Four M6 screws fix a power module to its heat sink, each through a plastic ear of the housing and the copper baseplate below. At each screw, one of these parts carries the clamping force past the plastic and holds the housing to the baseplate before the module is mounted.

Heights are from the heat sink, diameters about the screw's axis.

- Screw: passes a 6.4 mm hole; 6 N m, or about 5 kN of clamping force.
- Baseplate: 3 mm thick, hole 7.7 mm, countersunk at 45° from below to 9 mm.
- Ear: moulded in glass-filled PBT, from 3.5 to 6.5 mm high; its nearest edge is 6.5 mm from the axis.
- The screw's head or washer must not press on the ear.
- The part must stay clear of the heat sink, or the baseplate would not lie flat.
- Service in a closed cabinet, with the baseplate at 80 °C.
- Quantity: 200,000 a year.

Plastic under 5 kN would creep and let the screw go slack, so the force needs a metal path from screw head to baseplate. This is a hollow brass rivet, cold headed, with its neck rolled in, then nickel plated. The ear is moulded round it.

The top stands at 6.7 mm, 0.2 mm proud of the ear. A 10 mm flange rests on the copper. Between them the neck is 8.6 mm outside and 6.4 mm inside, or 25.9 mm², so it sees 5,000 / 25.9 = 193 MPa. That is high for brass and has to be tested at full torque. The flange bears on only 32 mm² of copper round the 7.7 mm hole, which sees 5,000 / 32 = 156 MPa. Soft copper yields well below that, so the same test must show that the flange doesn't sink in and let the screw go slack.

The flange and a 9.6 mm collar grip 1.7 mm of plastic between them, so the ear can't slide off either way.

Below the flange, a 7.4 mm spigot drops through the baseplate with 0.3 mm of play. Its wall is only 0.5 mm, thin enough to flare into the countersink, and the screw's force doesn't pass through it. The flare reaches 8.6 mm across and stops 0.2 mm above the heat sink.

The part in build123d (millimetres):

```python
"""Bush. Collar and flange hold the ear between them. The bolt's force, and that of flaring, pass through brass only.

Drawn as flared. The spigot is made straight, at 7.4 mm, and flared once it is through the baseplate."""

from build123d import *

BASE_T = 3
FIX_D = 6.4
SINK_D = 9
EAR_Z = 6.5
COLLAR_D, MOUTH = 9.6, 0.4
BUSH_Z = EAR_Z + 0.2  # the bolt's washer stays off the plastic
COLLAR_H, NECK_D, SPIGOT_D, FLANGE_D, FLANGE_H = 1, 8.6, 7.4, 10, 1
BUSH_SHORT = 0.2  # the flare stays clear of the heat sink

flange_z, collar_z = BASE_T + FLANGE_H, BUSH_Z - COLLAR_H
with BuildPart() as bush:
    with BuildSketch(Plane.XZ) as section:
        Polygon((FIX_D / 2, BUSH_SHORT), (SINK_D / 2 - BUSH_SHORT, BUSH_SHORT),
                (SPIGOT_D / 2, (SINK_D - SPIGOT_D) / 2), (SPIGOT_D / 2, BASE_T), (FLANGE_D / 2, BASE_T),
                (FLANGE_D / 2, flange_z), (NECK_D / 2, flange_z), (NECK_D / 2, collar_z),
                (COLLAR_D / 2, collar_z), (COLLAR_D / 2, BUSH_Z), (FIX_D / 2, BUSH_Z), align=None)
        chamfer(section.vertices().group_by(Axis.X)[0], MOUTH)
    revolve()

result = bush.part
```
